The spray boom of a drone runs crosswise behind its rear legs. This part fixes the boom to the right-hand leg.

Datum: on the boom's axis; x outward along the boom, y forward, z up.
- Boom: laminate tube, 14 mm outside, 1 mm wall.
- Leg: laminate tube, 16 mm outside, 1.5 mm wall. Its axis passes (-7.1, 24.1, 6) and runs downward along (0.421, -0.037, -0.906).
- Neither tube may be drilled here. The part is slid on over their free ends and must then hold at any point.
- It carries half of a 0.4 kg boom. A 2 g landing makes that 4 N.
- Wet with spray, in air up to 35 °C.
- 60 right-hand pieces a year.

Two tubes that pass 24 mm apart at a compound angle would need a tilted fixture on a mill. A printer doesn't mind the angle, and 4 N is little for PETG.

The part is two split rings, each 26 mm long, joined by a web 11 mm high. The bores are 16.2 and 14.2 mm, so the rings slide on freely, and the walls are 2.9 mm. Each ring has a lug with an M3 screw and a 2.5 mm slit. Taking up the 0.2 mm of play closes a slit by only 0.6 mm.

PETG creeps under a hard-tightened screw. I allow 0.2 N m, about 330 N, which is 8 MPa under the nut's 8 mm flange; the lugs are 14 mm thick and 13 mm high to seat it. The boom's bore stands upright in the printer and comes out round. Lead-ins at all four mouths keep the tubes' ends from catching.

The model, in build123d:

```python
"""Boom clamp."""

from functools import cache
from math import cos, radians, sin
from build123d import *

CUT = Mode.SUBTRACT
DOWN = (0, 0, -1)
STANDING = (Align.CENTER, Align.CENTER, Align.MIN)
SIDES = (1, -1)
M3_CLEAR = 3.4
LEAD_IN = 0.5
BODY_Z = 500
LEG_D = 16
LEG_TOP = (56, 81)
LEG_LEAN = 25
LEG_TURN = 5
CLAMP_PLAY, CLAMP_WALL, LUG_W, LUG_H, LUG_SLIT = 0.2, 3, 14, 13, 2.5
LEG_BORE = LEG_D + CLAMP_PLAY
LEG_CLAMP_D = LEG_D + 2 * CLAMP_WALL
LUG_SCREW, LUG_END = 2.5, 7  # beyond the clamp's outside
BOOM_D = 14
BOOM_Y = -115
BOOM_Z = 251
BOOM_BORE = BOOM_D + CLAMP_PLAY
BOOM_CLAMP_D = BOOM_D + 2 * CLAMP_WALL
BOOM_CLAMP_L, BOOM_CLAMP_X = 26, 176


def facing(at, z_dir, x_dir=None):
    return Plane(origin=at, x_dir=x_dir, z_dir=z_dir).location


def turn(point, angle):
    x, y = point
    return (x * cos(radians(angle)) - y * sin(radians(angle)), x * sin(radians(angle)) + y * cos(radians(angle)))


def leg_way(sx, sy):
    x, y = turn((sin(radians(LEG_LEAN)), 0), LEG_TURN)
    return Vector(sx * x, sy * y, -cos(radians(LEG_LEAN)))


def leg_point(sx, sy, z):
    way = leg_way(sx, sy)
    return Vector(sx * LEG_TOP[0], sy * LEG_TOP[1], BODY_Z) + way * ((z - BODY_Z) / way.Z)


def across_leg(sx, sy, z, toward):
    """On the leg at that height: z up the leg, x square to it on the side named."""
    up = -leg_way(sx, sy)
    return facing(leg_point(sx, sy, z), up, Vector(toward) - up * up.dot(Vector(toward)))


def rod(d, start, end, mode=Mode.ADD):
    start, end = Vector(start), Vector(end)
    with Locations(facing(start, end - start)):
        Cylinder(d / 2, (end - start).length, align=STANDING, mode=mode)


def block(x, y, z, mode=Mode.ADD):
    with Locations((x[0], y[0], z[0])):
        Box(x[1] - x[0], y[1] - y[0], z[1] - z[0], align=Align.MIN, mode=mode)


def turned(outline, at=Location(), mode=Mode.ADD):
    """A half section of (radius, height) points, revolved about the z axis of a place."""
    half = Face(Wire.make_polygon([(r, 0, z) for r, z in outline]))
    add(at * Solid.revolve(half, 360, Axis.Z), mode=mode)


def pinch_lug(at, outside, slit):
    """A lug on the x side of a clamp about z, slit from slit[0] to slit[1], with the hole of its M3 screw."""
    with Locations(at):
        block((0, outside / 2 + LUG_END), (-LUG_W / 2, LUG_W / 2), (-LUG_H / 2, LUG_H / 2))
        block((0, outside), (-LUG_SLIT / 2, LUG_SLIT / 2), slit, CUT)
        rod(M3_CLEAR, (outside / 2 + LUG_SCREW, -LUG_W / 2, 0), (outside / 2 + LUG_SCREW, LUG_W / 2, 0), CUT)


def clamp_bore(d, start, end):
    """A through bore with a lead-in at each end."""
    start, end = Vector(start), Vector(end)
    r, length = d / 2, (end - start).length
    turned([(0, 0), (r + LEAD_IN, 0), (r, LEAD_IN), (r, length - LEAD_IN), (r + LEAD_IN, length), (0, length)], facing(start, end - start), CUT)


def boom_leg_lug(s):
    return across_leg(s, -1, BOOM_Z + 6, (0, 1, 0))


def boom_tube_lug(s):
    return facing((s * BOOM_CLAMP_X, BOOM_Y, BOOM_Z), (-1, 0, 0), DOWN)


@cache
def make_boom_clamp():
    """For the leg at +x; the origin lies on the boom's axis."""
    home = Pos(-BOOM_CLAMP_X, -BOOM_Y, -BOOM_Z)
    leg, half = home * boom_leg_lug(1), BOOM_CLAMP_L / 2
    ends = [(leg * Pos(0, 0, s * half)).position for s in SIDES]
    with BuildPart() as clamp:
        rod(LEG_CLAMP_D, *ends)
        rod(BOOM_CLAMP_D, (-half, 0, 0), (half, 0, 0))
        block((-half, 2), (0, leg.position.Y), (-3, 8))
        pinch_lug(leg, LEG_CLAMP_D, (-BOOM_CLAMP_L, BOOM_CLAMP_L))
        pinch_lug(home * boom_tube_lug(1), BOOM_CLAMP_D, (-half, half))
        clamp_bore(LEG_BORE, *ends)
        clamp_bore(BOOM_BORE, (-half, 0, 0), (half, 0, 0))
    return clamp.part


result = make_boom_clamp()
```
